Design the arm that carries a furnace shutter's disc. Distances are out from the swing axis, heights from the arm's hinge pin.

- Root: an 8 mm cross pin 69 mm out, between cheeks 60.2 mm apart that end 101 mm out. Its roof is at +8. It has M6 threads 94 mm out, 22.75 mm to each side. The arm's slope must be set there once and locked.
- Carrier: lies on the arm at -6, from 205 mm outwards, with M5 threads 215, 242 and 269 mm out, 28 mm to each side.
- Two water tubes, 6.35 mm thick, run along the arm 12 mm to each side of its middle, axes at -8.5. Their nuts start 289 mm out. A cover closes the tubes in from below. An M4 screw in each side of the arm holds it, 153 mm out and at -1.

Disc and seal press down with 159 N, 364 mm out, and with 180 N if the disc sinks as far as it can. From 205 mm outwards the disc can sink to height 0. Nothing may lie below -22. Clean room, no paint; light, as it starts and stops at each swing. 120 a year.

The arm is milled from 6061 and anodised: a third of steel's weight, and no paint. It is 74 mm wide and 22 mm thick, but under the disc only 10 mm, because the carrier has to lie at -6. A 45° slope joins the two.

The tubes run in a channel 31 mm wide and 11 mm deep. That is deeper than the thin end, so the arm ends there as a fork with two 21.5 mm prongs. It stops 278 mm out, 11 mm short of the tube nuts. The carrier's screw heads are sunk into the prongs.

A 60 mm tongue fits between the cheeks and tips on the pin. Two M6 screws draw it up, and an M8 jack screw between them pushes against the roof and locks the slope. The M6 seats are deep enough for spherical washers, which keep the screws straight.

These seats make the weakest section: 180 N x 270 mm = 49 N m over about 600 mm³ is 81 MPa, against some 275 at yield. Four slots of 18 x 4.5 mm pass through the thick part.

The model, in build123d:

```python
"""Arm. x = 0 is the swing axis, and outwards is -x. z = 0 is the arm's underside, 16 below the hinge pin.
The heights in TILT_Z, JACK_SEAT_Z, ROOT_FLOOR and COVER_SCREW count from ARM_Z below that underside."""

import math
from build123d import *

PITCH = {2: 0.4, 3: 0.5, 4: 0.7, 5: 0.8, 6: 1, 8: 1.25}
CLEAR = {2: 2.4, 3: 3.4, 4: 4.5, 5: 5.5, 6: 6.6, 8: 9}
COUNTERBORE = {3: (6.5, 3.4), 4: (7.5, 4.4), 5: (9.5, 5.4), 6: (11, 7)}  # across, deep
BLIND = {2: 5, 3: 7, 4: 8, 5: 8.5, 6: 10}  # the usual depth of a blind thread
SMALL_CORNER = 4.5
REACH = 364
ROOT_FLOOR = 12
ARM_X, ARM_W, ARM_Z, ARM_T, ARM_THIN = (-278, -62), 74, 1, 22, 10
ARM_TONGUE_X, ARM_TONGUE_W, ARM_BEVEL_X, ARM_EDGE = -111, 60, -187, 1
ARM_FOOT_X = ARM_BEVEL_X - ARM_T + ARM_THIN
ARM_SLOTS, ARM_SLOT = [(x, y) for x in (-176, -133) for y in (-30.5, 30.5)], (18, 4.5)
CHANNEL_W, FORK_X = 31, ARM_FOOT_X + 3  # the tubes' channel; from here on it runs right through
TILT_X = -69
TILT_Z = 17
TILT_D = 8
LEVEL_X = -94
JACK_SEAT_D = 24
JACK_SEAT_Z = 14
LEVEL_Y = (CHANNEL_W + ARM_TONGUE_W) / 4
BALL_PAIR_T = 4
LEVEL_SEAT = (12.4, COUNTERBORE[6][1] + BALL_PAIR_T)  # across, deep
COVER_SCREW = (-153, 16)
COVER_TAP = 10
SADDLE_X = -45
SADDLE_Y = 24
CARRIER_SCREWS, CARRIER_SINK = [(x, y) for x in (95, 122, 149) for y in (-28, 28)], (COUNTERBORE[5][0], 5)  # their heads lie flush in the arm
HIGH = (Align.CENTER, Align.CENTER, Align.MAX)
FLIP = Rot(180, 0, 0)


def facing(at, way):
    """A place whose z points out of a face."""
    return Location(Plane(origin=at, z_dir=way))


def under(points, z=0):
    """Places on a face that looks down."""
    return [Pos(x, y, z) * FLIP for x, y in points]


def circle(d, count, start=0, at=(0, 0)):
    turns = [math.radians(start + 360 * k / count) for k in range(count)]
    return [(at[0] + d / 2 * math.cos(a), at[1] + d / 2 * math.sin(a)) for a in turns]


LEVEL_SCREWS, TILT_SCREWS, SADDLE_SCREWS = ([(x, -y), (x, y)] for x, y in ((LEVEL_X, LEVEL_Y), (TILT_X, LEVEL_Y), (SADDLE_X, SADDLE_Y)))
ARM_SCREWS = [(x - REACH, y) for x, y in CARRIER_SCREWS]


def drill(d, depth):
    """A hole at each of the current places."""
    Cylinder(d / 2, depth, align=HIGH, mode=Mode.SUBTRACT)


def tap(d, depth=None):
    """A blind thread, its core hole two pitches deeper."""
    depth = depth or BLIND[d]
    drill(d, depth)
    drill(d - PITCH[d], depth + 2 * PITCH[d])


def corners(sketch, *points):
    """The sketch's corners nearest to the points."""
    return [sketch.vertices().sort_by_distance((*p, 0))[0] for p in points]


def arm_outline():
    """The arm in plan, with the tongue that lies between the root's cheeks."""
    (x0, x1), y, tongue = ARM_X, ARM_W / 2, ARM_TONGUE_W / 2
    with BuildSketch() as outline:
        Polygon((x0, -y), (ARM_TONGUE_X, -y), (ARM_TONGUE_X, -tongue), (x1, -tongue), (x1, tongue), (ARM_TONGUE_X, tongue), (ARM_TONGUE_X, y), (x0, y), align=None)
        with Locations((FORK_X, 0)):  # under the disc it ends as a fork, short of the water nuts
            Rectangle(FORK_X - x0, CHANNEL_W, align=(Align.MAX, Align.CENTER), mode=Mode.SUBTRACT)
        fillet(corners(outline, (ARM_TONGUE_X, -tongue), (ARM_TONGUE_X, tongue), *circle(CHANNEL_W, 2, 90, (FORK_X, 0))), SMALL_CORNER)
        fillet(corners(outline, (x1, -tongue), (x1, tongue)), 2)
    return outline.sketch


(x0, x1), y, tongue, foot = ARM_X, ARM_W / 2, ARM_TONGUE_W / 2, ARM_FOOT_X
with BuildPart() as arm:
    with BuildSketch(Plane.XZ):
        Polygon((x0, 0), (x1, 0), (x1, ARM_T), (ARM_BEVEL_X, ARM_T), (foot, ARM_THIN), (x0, ARM_THIN), align=None)
    extrude(amount=y, both=True)
    chamfer(arm.edges().filter_by(Axis.X).group_by(Axis.Z)[0], ARM_EDGE)
    extrude(arm_outline(), ARM_T, mode=Mode.INTERSECT)
    with Locations((x0, 0, 0)):  # the tubes' channel
        Box(x1 - x0, CHANNEL_W, ROOT_FLOOR - ARM_Z, align=(Align.MIN, Align.CENTER, Align.MIN), mode=Mode.SUBTRACT)
    with BuildSketch():
        with Locations(*ARM_SLOTS):
            SlotOverall(*ARM_SLOT)
    extrude(amount=ARM_T, mode=Mode.SUBTRACT)
    with Locations(*under(ARM_SCREWS)):
        drill(CLEAR[5], ARM_THIN)
        drill(*CARRIER_SINK)
    with Locations(*under(LEVEL_SCREWS)):
        drill(CLEAR[6], ARM_T)
        drill(*LEVEL_SEAT)
    with Locations(*under([(LEVEL_X, 0)])):
        drill(JACK_SEAT_D, JACK_SEAT_Z - ARM_Z)
        drill(8, ARM_T)
    with Locations(*under(TILT_SCREWS)):
        drill(5, TILT_Z - ARM_Z)
    with Locations(facing((TILT_X, tongue, TILT_Z - ARM_Z), (0, 1, 0))):
        drill(TILT_D, ARM_TONGUE_W)
    with Locations(*[facing((COVER_SCREW[0], s * y, COVER_SCREW[1] - ARM_Z), (0, s, 0)) for s in (-1, 1)]):
        tap(4, COVER_TAP)

result = arm.part
```
